A small duelling robot drives each track through a three-stage spur gearbox, and we need the first gear, the one on the motor. The motor's shaft is 2 mm in diameter and stands 8 mm out of its mounting face. Motor and gear go in together through a 6.5 mm hole in a plate that reaches 2.5 mm from that face. The gear drives an acetal wheel with 42 teeth of module 0.5, 20 degrees and a profile shift of −0.3. That wheel lies 3 to 6 mm from the mounting face, on an axis 12.75 mm from the motor's. This stage must reduce the speed 4.67 times. The motor runs at 7,200 rpm and gives 3.5 mN m, or 9 mN m when the track jams. The train is greased and closed against dust. Twenty are needed a year.

42 / 4.67 gives nine teeth, and the 12.75 mm centre distance is then the standard one, so the shift must be +0.3 to balance the wheel's. That suits so small a gear, because it thickens the roots and reduces undercut, though it doesn't remove it.

The tips come to 5.8 mm across and pass the 6.5 mm hole. The roots are 3.55 mm across, which leaves 0.76 mm of metal round the bore. That is thin for a press fit, so the bore is reamed to 2.03 mm for retaining compound. At 9 mN m the bond carries 9 / (π x 2 x 4 x 1) = 0.36 MPa, which is very little.

I make it 4 mm wide, so that it overlaps the 3 mm wheel by 0.5 mm on each side and small errors in its place on the shaft don't matter. Free-cutting brass turns and hobs cleanly and runs well against acetal. Tooth load is only 9 / 2.25 = 4 N, so steel would gain nothing.

CAD program (CadQuery, mm):

```python
"""Motor pinion; z = 0 is its end toward the motor, 2.5 from the motor's mounting face."""

import math
import cadquery as cq

MODULE, PROFILE_SHIFT, BACKLASH = 0.5, 0.3, 0.06
MOTOR_TEETH = 9
MOTOR_PINION_W = 4
MOTOR_PINION_BORE = 2.03


def polar(r, angle):
    return r * math.cos(math.radians(angle)), r * math.sin(math.radians(angle))


def gear_outline(teeth, shift):
    """Involute teeth of 20 degrees, one of them on +X."""
    alpha, pitch = math.radians(20), MODULE * teeth / 2
    base, tip, root = pitch * math.cos(alpha), pitch + MODULE * (1 + shift), pitch - MODULE * (1.25 - shift)
    involute = lambda r: math.tan(a := math.acos(min(base / r, 1))) - a
    thickness = MODULE * (math.pi / 2 + 2 * shift * math.tan(alpha)) - BACKLASH
    half = lambda r: math.degrees(thickness / (2 * pitch) + involute(pitch) - involute(r))
    middle = (base + tip) / 2
    step = 360 / teeth

    outline = cq.Workplane("XY").moveTo(*polar(base, -half(base)))
    for k in range(teeth):
        a = k * step
        outline = (
            outline
            .threePointArc(polar(middle, a - half(middle)), polar(tip, a - half(tip)))
            .lineTo(*polar(tip, a + half(tip)))
            .threePointArc(polar(middle, a + half(middle)), polar(base, a + half(base)))
            .lineTo(*polar(root, a + half(base)))
            .lineTo(*polar(root, a + step - half(base)))
            .lineTo(*polar(base, a + step - half(base)))
        )
    return outline.close()


teeth = MOTOR_TEETH
shift = PROFILE_SHIFT
width = MOTOR_PINION_W
bore = MOTOR_PINION_BORE

result = (
    gear_outline(teeth, shift)
    .extrude(width)
    .faces(">Z")
    .workplane(origin=(0, 0, 0))
    .hole(bore)
)
```
